- Upper fairing of a drone's front boom, which carries a lift motor. A 25 mm tube on the boom's axis takes the thrust; the fairing takes only air load and handling.
- Datum: boom axis and the joint face to the rear boom. Distances run forward.
- At the joint the section must match the rear boom: 58 mm wide, 24 mm above the axis.
- The lower fairing meets it in the plane of the axis. Glass tape, 0.3 mm thick and set in epoxy, joins the two inside along both seams. A 6 mm bulkhead at the joint and an 18 mm plug centred at 571 fit inside.
- Motor axis at 505. Its seat is 44 x 61 mm with 5 mm corners, from 22 ahead of that axis to 39 behind, top face 31 above the boom axis. The 87 mm motor overhangs it.
- Two lamps with 5 mm bodies on the crest, at 15 and 34.
- The nose may reach 700.
- Sun, rain, traces of petrol. 80 a year.

Since the tube takes the thrust, this can be a light cover. I vacuum-form it from polycarbonate with a 1.0 mm wall, trim it and give it fuel-proof paint. Eighty a year suits a one-sided tool.

The edge lies at the boom's widest line, so the shell lifts straight off the tool and meets the lower half edge to edge. The domed nose ends 637 mm ahead of the joint.

Around the motor the crest is 29 mm above the axis. That leaves 2 mm under the overhanging motor, whose seat stands through the shell. The crest then falls to 24 mm to meet the rear boom. The seat's opening is routed to 44.6 x 61.6 mm, 0.3 mm clear all round, so the seat never loads the skin. The lamps get 5.1 mm holes. The rear edge stops 0.2 mm short of the joint face, so the bulkheads meet and not the skins.

The part in CadQuery (millimetres):

```python
"""Front boom top. z runs up from the boom axis and y runs aft; the joint face is at y = 35, so the brief's distance forward is 35 - y."""

import math
import cadquery as cq

BOOM_WALL = 1.0
BOND = 0.075  # half the glue line between two skins
BOOM_JOINT = 35
FRONT_BOOM = ((-602, 0, 0, 0, 0, 2, 2), (-594, 17, -21, 0, 17, 2.1, 2.1), (-570, 26, -34, 0, 27, 2.4, 2.4), (-520, 28.5, -37, 0, 29, 2.6, 2.6),
              (-400, 29, -37, 0, 29, 2.6, 2.6), (-140, 29, -37, 0, 28, 2.6, 2.6), (-10, 29, -37, 0, 24, 2.6, 2.6), (50, 29, -37, 0, 24, 2.6, 2.6))
ROTOR_Y = (-470, 766)
SEAT_HALF = 22
SEAT_TAIL = 39
LAMP_Y = (1, 20)


def curve(points, periodic=False):
    return cq.Edge.makeSpline(points, periodic=periodic, parameters=list(range(len(points) + periodic)))


def blend(knots, values, at):
    """A smooth curve through the values that never overshoots them."""
    rates = [(b - a) / (q - p) for a, b, p, q in zip(values, values[1:], knots, knots[1:])]
    slopes = [rates[0], *(2 * a * b / (a + b) if a * b > 0 else 0 for a, b in zip(rates, rates[1:])), rates[-1]]
    k = min(max(sum(knot <= at for knot in knots) - 1, 0), len(rates) - 1)
    step = knots[k + 1] - knots[k]
    t = (at - knots[k]) / step
    return (1 - t) ** 2 * ((1 + 2 * t) * values[k] + t * step * slopes[k]) + t * t * ((3 - 2 * t) * values[k + 1] + (t - 1) * step * slopes[k + 1])


def hull_rings(rows, inset, start, count=34, around=32):
    """Points round a smooth body along y through rows, inset under its surface; a first row without width is a round nose. Each ring begins at start, in turns from +x."""
    nose = rows[0][1] == 0
    knots = [math.sqrt(row[0] - rows[0][0]) if nose else row[0] for row in rows]

    def point(s, angle):
        half, bottom, mid, top, above, below = (blend(knots, [row[i] for row in rows], s) for i in range(1, 7))
        c, n = math.cos(angle), math.sin(angle)
        high, power = (top - mid, above) if n > 0 else (mid - bottom, below)
        full = (abs(c) ** power + abs(n) ** power) ** (-1 / power)
        return cq.Vector(half * c * full, rows[0][0] + s * s if nose else s, mid + high * n * full)

    rings, first = [], 0.5 if nose else knots[0]
    for i in range(count + 1):
        s, ring = first + (knots[-1] - first) * i / count, []
        for k in range(around):
            angle = 2 * math.pi * (k / around + start)
            normal = (point(s + 0.01, angle) - point(s - 0.01, angle)).cross(point(s, angle + 0.001) - point(s, angle - 0.001)).normalized()
            ring.append(point(s, angle) - normal * inset)
        if i in (0, count):
            level = sum(p.y for p in ring) / around
            ring = [cq.Vector(p.x, level, p.z) for p in ring]
        rings.append(ring)
    return rings


def through(rings):
    return cq.Solid.makeLoft([cq.Wire.assembleEdges([curve(ring, periodic=True)]) for ring in rings])


def hull(rows, inset=0.0, start=0.5):
    return cq.Workplane(obj=through(hull_rings(rows, inset, start)))


def boom_outline():
    ends = (FRONT_BOOM[0][0] - 9, BOOM_JOINT - 0.2)
    motor_seat = (
        cq.Workplane("XY")
        .center(0, ROTOR_Y[0] + (SEAT_TAIL - SEAT_HALF) / 2)
        .rect(2 * SEAT_HALF + 0.6, SEAT_HALF + SEAT_TAIL + 0.6)
        .extrude(70)
        .edges("|Z")
        .fillet(5.3)
    )
    return (
        cq.Workplane("XY", origin=(0, sum(ends) / 2, BOND))
        .rect(90, ends[1] - ends[0])
        .extrude(60)
        .cut(motor_seat)
    )


inside = hull(FRONT_BOOM, BOOM_WALL, -1 / 4).intersect(
    cq.Workplane("XY", origin=(0, 0, -3)).box(90, 1400, 60, centered=(True, True, False))
)
lamp_holes = cq.Workplane("XY").pushPoints([(0, y) for y in LAMP_Y]).circle(5.1 / 2).extrude(60)

result = hull(FRONT_BOOM, 0, -1 / 4).intersect(boom_outline()).cut(inside).cut(lamp_holes)
```
